- Last shaft in the torch-twist drive of a hollow robot wrist. It stands upright, 45 mm from the flange's axis.
- Datum: where its axis meets the cross shaft's; all heights are below that.
- A mitre gear, bore 8 with a 2 mm keyway, has its back at 22, on a 2 mm shim. The middle of its teeth is at 10.6, and 10.6 from the shaft's axis.
- Bearings: 8 × 16 × 5 from 24 to 29, and 10 × 19 × 5 from 48 to 53.
- It drives a ring gear of module 1, 75 teeth, shift −0.2, whose two sprung halves fill 57 to 67. The lower half is fixed and 6 mm wide; springs turn the upper one against it with 10 N m.
- The shaft goes in from below, with the lower bearing already on it; the upper bearing and the mitre gear are in place by then, and the gear's key can only follow from above.
- 4 N m at peak, 1.8 N m rated, 525 rpm, in grease.
- 400 a year.

Entry from below sets the order of diameters: teeth at the bottom, then 12, 10 and 8 mm going up. Centres of 45 leave 15 teeth. Unshifted, so few would be undercut, so they are shifted by +0.2, which also matches the ring gear. They are 11 mm long and cover both its halves, with a chamfer at the lower end where the ring gear slides into mesh.

The teeth are stressed most. The ring gear's springs add 10/5 = 2 N m to the 4, so its fixed half presses on them with 6,000/7.5 = 800 N. With a form factor of about 0.3, that makes 800/(6 × 1 × 0.3) = 444 MPa at their roots. Quenched and tempered 42CrMo4 yields at about 750, so no peak bends them. Turn after turn they bear the rated 1.8 N m and the springs' 2: 3,800/7.5 = 507 N, or 507/(6 × 1 × 0.3) = 282 MPa. The notch at the root raises that about 1.6 times, to 450, and tooth roots of this steel endure about 600, so they hold.

The shaft itself is weakest at the 8 mm end with its keyway, about 6.8 of sound metal. There 4 N m make 16 × 4,000/(π × 6.8³) = 65 MPa of shear. The mitre gear's teeth also push sideways with 4,000/10.6 = 377 N, 10.4 above the keyway's lower end, and bend it by 32 × 377 × 10.4/(π × 6.8³) = 127 MPa. Together that is √(127² + 3 × 65²) = 170 MPa, easy for 42CrMo4. The keyway runs out at the top, because the key slides in last. A tight P9 seat, about 1.98 wide, would be 0.02 too narrow for the 2.00 key to slide, so the keyway is 2 H9 (2.000 to 2.025); the gear's two set screws, one on the key and one on the shaft, take up the play.

Pinion and shaft are one piece, since a separate pinion on a 10 mm shaft would have only 1.5 mm of metal under its teeth. It is turned and hobbed, the teeth induction-hardened and the seats ground.

The model, in CadQuery:

```python
"""Pinion shaft."""

import math
import cadquery as cq

KEY_WIDTH, KEY_PROUD = 2, 0.8  # DIN 6885 for an 8 mm shaft: width, height over the shaft

MODULE, TEETH, SHIFT, BACKLASH = 1, 15, 0.2, 0.06
MITRE_BACK = 22
MITRE_SHIM = (8.05, 10, 2)  # behind each mitre gear; picked to the measured parts, so that the pair runs with 0.03 of play
J6_BEARING_TOP = -68
J6_ROOM_TOP = J6_BEARING_TOP + 14
TOOTH_LEAD = 0.8
SCISSOR_Z = J6_BEARING_TOP + 7
SCISSOR_T = 4
BEARING_688 = (8, 16, 5)
PINION_BEARINGS = (-MITRE_BACK - MITRE_SHIM[2] - BEARING_688[2], J6_ROOM_TOP + 1)  # their lower faces

PITCH, PRESSURE = MODULE * TEETH / 2, math.radians(20)
BASE = PITCH * math.cos(PRESSURE)
ROOT = PITCH - MODULE * (1.25 - SHIFT)
TIP = PITCH + MODULE * (1 + SHIFT)


def flank():
    """Points (radius, half angle) up one involute flank, from root to tip."""
    half = (math.pi * MODULE / 2 + 2 * SHIFT * MODULE * math.tan(PRESSURE) - BACKLASH) / (2 * PITCH) + math.tan(PRESSURE) - PRESSURE
    points = [(r, half - math.tan(math.acos(BASE / r)) + math.acos(BASE / r)) for r in (BASE, BASE + 0.4 * (TIP - BASE), TIP)]
    return [(ROOT, half)] + points


def toothed(wp):
    """The outline of a spur gear, with a tooth on +x."""
    rise, step = flank(), math.tau / TEETH
    for k in range(TEETH):
        up, down = ([(r * math.cos(k * step + way * a), r * math.sin(k * step + way * a)) for r, a in rise] for way in (-1, 1))
        wp = wp.lineTo(*up[0]) if k else wp.moveTo(*up[0])
        wp = (
            wp.lineTo(*up[1])
            .threePointArc(up[2], up[3])
            .lineTo(*down[3])
            .threePointArc(down[2], down[1])
            .lineTo(*down[0])
        )
    return wp.close()


KEY_LENGTH, KEY_PLAY = 10, 0.01  # the key slides in endways, so its keyway is 2 H9
SEAT_FIT, SLIDE_FIT = 0.004, -0.005  # on the radius: k5 under a bearing, h6 under a hub
MITRE_KEY = MITRE_BACK - 1 - KEY_LENGTH / 2
J6_TEETH = (J6_BEARING_TOP + 0.5, SCISSOR_Z + SCISSOR_T + 0.5)
PINION_STEP, PINION_END = PINION_BEARINGS[0] - 1, -9.5
CHAMFER = 0.3  # on each square outside corner
PINION_SHAFT = [
    (0, J6_TEETH[0]),
    (TIP - TOOTH_LEAD, J6_TEETH[0]),
    (TIP, J6_TEETH[0] + TOOTH_LEAD),
    (TIP, J6_TEETH[1] - CHAMFER),
    (TIP - CHAMFER, J6_TEETH[1]),
    (6, J6_TEETH[1]),
    (6, PINION_BEARINGS[1] - CHAMFER),
    (6 - CHAMFER, PINION_BEARINGS[1]),
    (5 + SEAT_FIT, PINION_BEARINGS[1]),
    (5 + SEAT_FIT, PINION_STEP - CHAMFER),
    (5 + SEAT_FIT - CHAMFER, PINION_STEP),
    (4 + SEAT_FIT, PINION_STEP),
    (4 + SEAT_FIT, -MITRE_BACK - 2),
    (4 + SLIDE_FIT, -MITRE_BACK - 1),
    (4 + SLIDE_FIT, PINION_END - CHAMFER),
    (4 + SLIDE_FIT - CHAMFER, PINION_END),
    (0, PINION_END),
]

shaft = cq.Workplane("XZ").polyline(PINION_SHAFT).close().revolve(360, (0, 0, 0), (0, 1, 0))

# What the hob takes from a blank.
tooth_gaps = toothed(
    cq.Workplane("XY", origin=(0, 0, J6_TEETH[0] - 1)).circle(TIP + 1)
).extrude(J6_TEETH[1] - J6_TEETH[0] + 1)

# The keyway runs out at the end, for the key goes in last.
keyway = (
    cq.Workplane(cq.Plane(origin=(4 + KEY_PROUD - KEY_WIDTH, 0, KEY_LENGTH / 4 - MITRE_KEY), xDir=(0, 0, 1), normal=(1, 0, 0)))
    .slot2D(1.5 * KEY_LENGTH, KEY_WIDTH + KEY_PLAY)
    .extrude(KEY_WIDTH)
)

result = shaft.cut(tooth_gaps).cut(keyway)
```
